Eight pairs of needles at 9 mm pitch wash a strip of a microplate, and this part feeds and drains them all while it lies by its own weight, about 1 N, in a cradle. From the cradle's centre line, its floor and the middle of the row of needles, the walls are 22.16 mm apart; dispense needles (0.9 mm outside, 0.5 mm bore) stand at x 5.1 and suction needles (1.4 and 0.9 mm) at x 2.0; hose barbs with M5 x 0.8 threads, and 5 x 1 mm O-rings under their collars, enter through a gap in the left wall from y -25 to 7, and a 3 mm key pin rides in a slot there at y 18, 4 mm up. Two M6 x 1 screws, whose O-ringed tips fit a 4 mm bore 16 mm past their 7 mm heads, close it at the rear; buffer, water and 70% ethanol pass at up to 1 bar, and 1,000 are needed a year.

Weight and wash liquids both point to acetal: a block of 22 x 132 x 21.5 mm weighs about 88 g, or 0.9 N, before it is drilled. It is milled, because its holes enter from three sides.

Two 4 mm galleries are drilled from the rear to just past the first needle. The dispense gallery has 12.6 mm² against 1.57 mm² in eight needles, so the needles and not the gallery govern the flow. For suction the ratio is only 2.5, which needs a test.

The galleries lie 6.2 and 14.8 mm up and are offset sideways, so the suction needles pass the lower one with 1.3 mm of wall between. The barbs enter midway between needles, where their 2.5 mm bores leave 2.5 mm of wall. Wells 17 mm deep sink the closing screws until their tips end 1.5 mm behind the last needle's axis.

Needle holes are 0.05 mm tight and need no glue. That strains the acetal by up to 0.05 / 0.85 = 5.9%, and it may creep or crack; this is to be tested.

The model, in CadQuery:

```python
"""Head body. Two galleries, drilled from the rear to just past the first needle; the dispense needles draw from the top of theirs, so that it purges.
x = 0 lies 0.5 mm to the right of the cradle's centre line, so each x here is 0.5 less than from that line."""

import cadquery as cq

PIN_D = 3
PITCH = 9
NEEDLE_YS = [PITCH * (i - 3.5) for i in range(8)]
HEAD_X = (-11.5, 10.5)
HEAD_L = 132
HEAD_H = 21.5
KEY_AT = (2 * PITCH, 4)
KEY_IN = 9.5
BORE_D, BORES, BORE_END, BARB_YS = 4, [(5.5, 6.2), (1, 14.8)], 33, (-2 * PITCH, 0)  # dispense, suction
NEEDLES = [(4.6, 0.9, 0.2, 5.8, 13), (1.5, 1.4, 0.25, 19.8, 33)]  # x, diameter, wall, standing out, length
NEEDLE_PRESS = 0.05
PLUG, NIPPLE = (6, 1, 9), (5, 0.8, 8)  # thread, pitch and length of sealing screw and head barb
GLAND_W = 1.2
GLAND_H = 0.8
TAP_PAST = 1.5
PLUG_WELL = 7.2
NOSE_END = 16
PLUG_SEAT = BORE_END + NOSE_END
BARB_BORE = 2.5


def holes(d, centres, plane, origin, depth):
    return cq.Workplane(plane, origin=origin).pushPoints(centres).circle(d / 2).extrude(depth)


def drilled(d, depth, x, z):
    """A bore from the plug seat towards -y, with the drill's conical end."""
    return (
        cq.Workplane("XY", origin=(x, PLUG_SEAT, z))
        .polyline([(0, 0), (d / 2, 0), (d / 2, -depth), (0, -depth - 0.3 * d)])
        .close()
        .revolve(360, (0, 0), (0, 1))
    )


rear = (0, PLUG_SEAT, 0)
side = (HEAD_X[0], 0, 0)

head = (
    cq.Workplane("XY", origin=side)
    .box(HEAD_X[1] - HEAD_X[0], HEAD_L, HEAD_H, centered=(False, True, False))
    .cut(holes(PLUG_WELL, BORES, "XZ", rear, -HEAD_L))
    .cut(holes(PLUG[0], BORES, "XZ", rear, PLUG[2] + TAP_PAST))
)
for d, depth in ((PLUG[0] - PLUG[1], PLUG[2] + 2 * TAP_PAST), (BORE_D, PLUG_SEAT + BORE_END - 1)):
    for x, z in BORES:
        head = head.cut(drilled(d, depth, x, z))
for (x, z), y, (needle_x, d, *_) in zip(BORES, BARB_YS, NEEDLES):
    for size, depth in (
        (NIPPLE[0] + 2 * GLAND_W, GLAND_H),
        (NIPPLE[0], NIPPLE[2] + 1.5 * NIPPLE[1]),
        (NIPPLE[0] - NIPPLE[1], NIPPLE[2] + 3 * NIPPLE[1]),
        (BARB_BORE, x - HEAD_X[0]),
    ):
        head = head.cut(holes(size, [(y, z)], "YZ", side, depth))
    head = head.cut(holes(d - NEEDLE_PRESS, [(needle_x, y) for y in NEEDLE_YS], "XY", (0, 0, 0), z))
head = head.cut(holes(PIN_D, [KEY_AT], "YZ", side, KEY_IN))

result = head
```
